Two jaws in an underwater vehicle's nose catch a tow line. Design the plate under them, which closes a 25 mm high slot from below. X runs aft from the jaws' tip, y sideways from the axis.

M8 screws from the plate above come down through the jaw posts at x 108.6, y ±89.5, and through two side beams at x 212, y ±141 and x 284, y ±166. M5 screws hold an actuator at x 262 and 418, y ±38, and two guides at x 74, 118 and 162, y ±17.2. Below hang a probe at x 185, y ±29 and a 3.5 kg echosounder at x 380, y ±60.

The nose is half an ellipsoid, 520 mm long and 232.5 mm in radius, from x 40. Its lower shell begins 10.5 mm below the slot. Side cheeks pass x 206, y 154 and x 280, y 180. A snatch puts 6.2 kN into the plate at one post. Seawater; 12 a year.

A flat part with many holes and a curved edge, at twelve a year, is best cut by laser from plate and drilled in a jig. It is aluminium, 10 mm thick, which fits the 10.5 mm above the shell. The mill breaks its edges, since hands meet them, and it is anodised black.

The six M8 threads are in the plate itself, so no nuts hang below into the sensors' space. Ten millimetres give 1.25 diameters of thread. A snatch of 6.2 kN on one screw bears with 6,200 / (8 × 10) = 78 MPa.

The front edge follows the ellipsoid and lies flush with the nose, where the plate shows between the shells. Further aft the sides follow the cheeks with 0.25 mm to spare. Behind the beams' last screws the full width has no more work, so the plate narrows to a tongue 152 mm wide. It runs on to x 470 and carries the actuator's rear feet and the echosounder.

The part in build123d (millimetres):

```python
"""Lower fork plate."""

import math
from typing import NamedTuple
from build123d import *

R = 232.5
WALL = 5
INNER = R - WALL
SEAM = 0.25  # each side of a skin joint
NOSE_TIP, NOSE_END = 40, 560
SLOT = 25
FORK_T = 10
RECESS, CHEEK_NOSE = (186, 578), 392
RAIL_END = 572
RAIL_RUN = ((16, 0), (1050, 15), (10, 0), (500, 15), (32, 0))  # forward from its end: (length, 0) or (radius, angle)
CHEEK_WEB = 10
BEAM_W = 30
FORK_BOLTS = (378, 298)
FORK_HORN, FORK_BAY, TONGUE = 278, (200, 105), (470, 76)
SOUNDER_X = 380
CTD_X = 185
JAW_R = 118
JAW_BOSS = 28
JAW_BOSS_ANGLE = 96
PIVOT = (JAW_R + (JAW_R - JAW_BOSS) * math.cos(math.radians(JAW_BOSS_ANGLE)), (JAW_R - JAW_BOSS) * math.sin(math.radians(JAW_BOSS_ANGLE)))
CROSSHEAD_BOSS = 18
ACTUATOR_X = 240
ACTUATOR_LUGS = ((22, 178), 38)
GUIDE_X, GUIDE, GUIDE_PLAY, GUIDE_SCREW = 118, (120, 16, 6), 0.2, 44
TRAY_LUGS = (45, 70)
UNITS = {
    "Antenna unit": (320, 70, 30, (168, 0), (21, 9)),
    "Strobe": (36, 30, 36, (26, 0), (-10, 9)),
    "Key switch": (30, 26, 13, (23, 0), (9, 6)),
    "Obstacle sonar": (105, 84, 54, (0, 50), (0, 27)),
    "Echosounder": (130, 104, 120, (0, 60), (0, 60)),
    "CTD probe": (130, 42, 42, (0, 29), (0, 21)),
    "Inertial unit": (140, 124, 135, (0, 70), None),
    "Modem": (80, 80, 88, (0, 48), (0, 20)),
    "Store dock": (140, 50, 54, (78, 0), (-14, 20)),
    "Charge socket": (60, 40, 44, (38, 0), (12, 22)),
    "Pinger": (140, 34, 34, (78, 0), None),
    "Compensator": (280, 88, 88, (0, 52), (0, 44)),
    "Weight release": (120, 70, 22, (68, 0), (20, 11)),
    "Battery switch": (70, 50, 56, (43, 0), None),
    "Contactor": (70, 46, 44, (43, 0), None),
    "Fuse block": (100, 40, 30, (58, 0), None),
    "Rack plug": (76, 64, 23.5, (46, 0), None),
    "Rack socket": (76, 64, 23.5, (46, 0), None),
    "Transmit amplifier": (140, 124, 56, TRAY_LUGS, None),
    "Converter": (120, 124, 30, TRAY_LUGS, None),
    "Sonar processor": (140, 124, 48, TRAY_LUGS, None),
    "Motor driver": (140, 124, 40, TRAY_LUGS, None),
    "Network switch": (110, 124, 26, TRAY_LUGS, None),
    "Computer": (140, 124, 46, TRAY_LUGS, None),
    "Fan": (25, 60, 60, (0, 38), None),
}
PITCH = {3: 0.5, 4: 0.7, 5: 0.8, 6: 1, 8: 1.25, 10: 1.5, 16: 2}


def sin(a):
    return math.sin(math.radians(a))


def cos(a):
    return math.cos(math.radians(a))


def under(places, depth):
    return [p * Pos(0, 0, -depth) for p in places]


def within(frames, places):
    return [f * p for f in frames for p in places]


def nose_radius(x):
    return R * math.sqrt(1 - (max(NOSE_END - x, 0) / (NOSE_END - NOSE_TIP)) ** 2)


def on_rail(s, inset=0):
    """The point in plan, and the heading, s forward of the starboard rail's end and inset behind its inner face.
    The rail lies against the outside of the cheek, which is 10 mm thick and follows its curve."""
    x, y, heading = RAIL_END, INNER, 0
    for size, angle in (*RAIL_RUN, (math.inf, 0)):
        run = min(s, size * math.radians(angle) if angle else size)
        if angle:
            after = heading + math.degrees(run / size)
            x, y, heading = x - size * (sin(after) - sin(heading)), y - size * (cos(heading) - cos(after)), after
        else:
            x, y = x - run * cos(heading), y - run * sin(heading)
        s -= run
    return x + inset * sin(heading), y - inset * cos(heading), heading


RAIL_BREAKS = [sum(size * math.radians(a) if a else size for size, a in RAIL_RUN[:k]) for k in range(len(RAIL_RUN) + 1)]


class Bore(NamedTuple):
    """A hole, from its mouth at `at` down that place's z."""
    at: Location
    d: float
    depth: float
    tap: float = 0
    thread: float = 0
    sink: float = 0
    reamed: bool = False
    flat: bool = False


def drilled(places, d, depth, **kind):
    return [Bore(p, d, depth, **kind) for p in places]


def tapped(places, m, engaged):
    thread = engaged + 2 * PITCH[m]
    return drilled(places, round(m - PITCH[m] + 0.01, 1), thread + 2 * PITCH[m], tap=m, thread=thread)


def cutter(d, depth, tap, thread, sink):
    mouth = [(sink / 2 + 1, 1), (d / 2, (d - sink) / 2)] if sink else [(tap / 2, 1), (tap / 2, -thread), (d / 2, -thread)] if tap else [(d / 2, 3)]
    with BuildPart() as tool:
        revolve(Plane.XZ * outline((0, mouth[0][1]), *mouth, (d / 2, -depth), (0, -depth)), Axis.Z)
    return tool.part


def drill(holes):
    """Cuts the holes in the piece that is being built."""
    add([h.at * cutter(*h[1:6]) for h in holes], mode=Mode.SUBTRACT)


def outline(*corners):
    """A polygon; a corner's third number rounds it."""
    points = [c[:2] for c in corners]
    if sum(a[0] * b[1] - b[0] * a[1] for a, b in zip(points, points[1:] + points[:1])) < 0:
        points.reverse()
    with BuildSketch() as sketch:
        Polygon(*points, align=None)
        for x, y, *radius in corners:
            if radius:
                fillet(sketch.vertices().sort_by_distance((x, y, 0))[0], radius[0])
    return sketch.sketch


def rail_line(start, end, inset):
    """Draws the rail's curve between two stations of it."""
    stations = [start, *[s for s in RAIL_BREAKS if start < s < end], end]
    for a, b in zip(stations, stations[1:]):
        p, m, q = (on_rail(s, inset) for s in (a, (a + b) / 2, b))
        Line(p[:2], q[:2]) if q[2] - p[2] < 1e-6 else ThreePointArc(p[:2], m[:2], q[:2])


def lugs(name, z=0):
    x, y = UNITS[name][3]
    return [Pos(x, y, z), Pos(-x, -y, z)]


BEAM_MID = CHEEK_WEB + BEAM_W / 2
FORK_BOLT_XY = [on_rail(s, BEAM_MID)[:2] for s in FORK_BOLTS]
GUIDES = [Pos(GUIDE_X, side * (CROSSHEAD_BOSS / 2 + GUIDE_PLAY + GUIDE[1] / 2), 0) for side in (1, -1)]
GUIDE_SCREWS = [Pos(k * GUIDE_SCREW, 0, GUIDE[2]) for k in (-1, 0, 1)]
FORK_SCREWS = [Pos(x, side * y, FORK_T) for x, y in (PIVOT, *FORK_BOLT_XY) for side in (1, -1)]
ACTUATOR_FEET = [Pos(x, side * ACTUATOR_LUGS[1], 0) for x in ACTUATOR_LUGS[0] for side in (1, -1)]
GUIDE_TAPS = tapped(under(within(GUIDES, GUIDE_SCREWS), GUIDE[2] - FORK_T), 5, FORK_T)
LOWER_FORK_HOLES = [
    *tapped(FORK_SCREWS, 8, FORK_T),
    *tapped(within([Pos(ACTUATOR_X, 0, FORK_T)], ACTUATOR_FEET), 5, FORK_T),
    *GUIDE_TAPS,
    *tapped([Pos(x, 0, FORK_T) * p for name, x in (("Echosounder", SOUNDER_X), ("CTD probe", CTD_X)) for p in lugs(name)], 5, FORK_T),
]


def fork_outline(lower):
    """Its front edge is flush with the nose; the lower one runs on aft as a tongue."""
    level = (SLOT + FORK_T) / 2 + 1
    tip = NOSE_END - (NOSE_END - NOSE_TIP) * math.sqrt(1 - (level / R) ** 2)
    edge = [(x, math.sqrt(nose_radius(x) ** 2 - level ** 2)) for x in (44, 52, 66, 86, 112, 146, RECESS[0])]
    inner = CHEEK_WEB + BEAM_W
    horn = on_rail(FORK_HORN, inner)[:2]
    back = [(horn[0], TONGUE[1]), TONGUE, (TONGUE[0], 0)] if lower else [on_rail(CHEEK_NOSE, inner)[:2], FORK_BAY, (FORK_BAY[0], 0)]
    with BuildSketch() as sketch:
        with BuildLine():
            Spline((tip, 0), *edge, tangents=[(0, 1), (1, 0.46)])
            Line(edge[-1], on_rail(CHEEK_NOSE + 2, CHEEK_WEB + SEAM)[:2])
            rail_line(FORK_HORN, CHEEK_NOSE + 2, CHEEK_WEB + SEAM)
            Polyline(on_rail(FORK_HORN, CHEEK_WEB + SEAM)[:2], horn, *back)
            mirror(about=Plane.XZ)
        make_face()
    return sketch.sketch


with BuildPart() as plate:
    extrude(fork_outline(True), FORK_T, dir=(0, 0, 1))
    drill(LOWER_FORK_HOLES)

result = plate.part
```
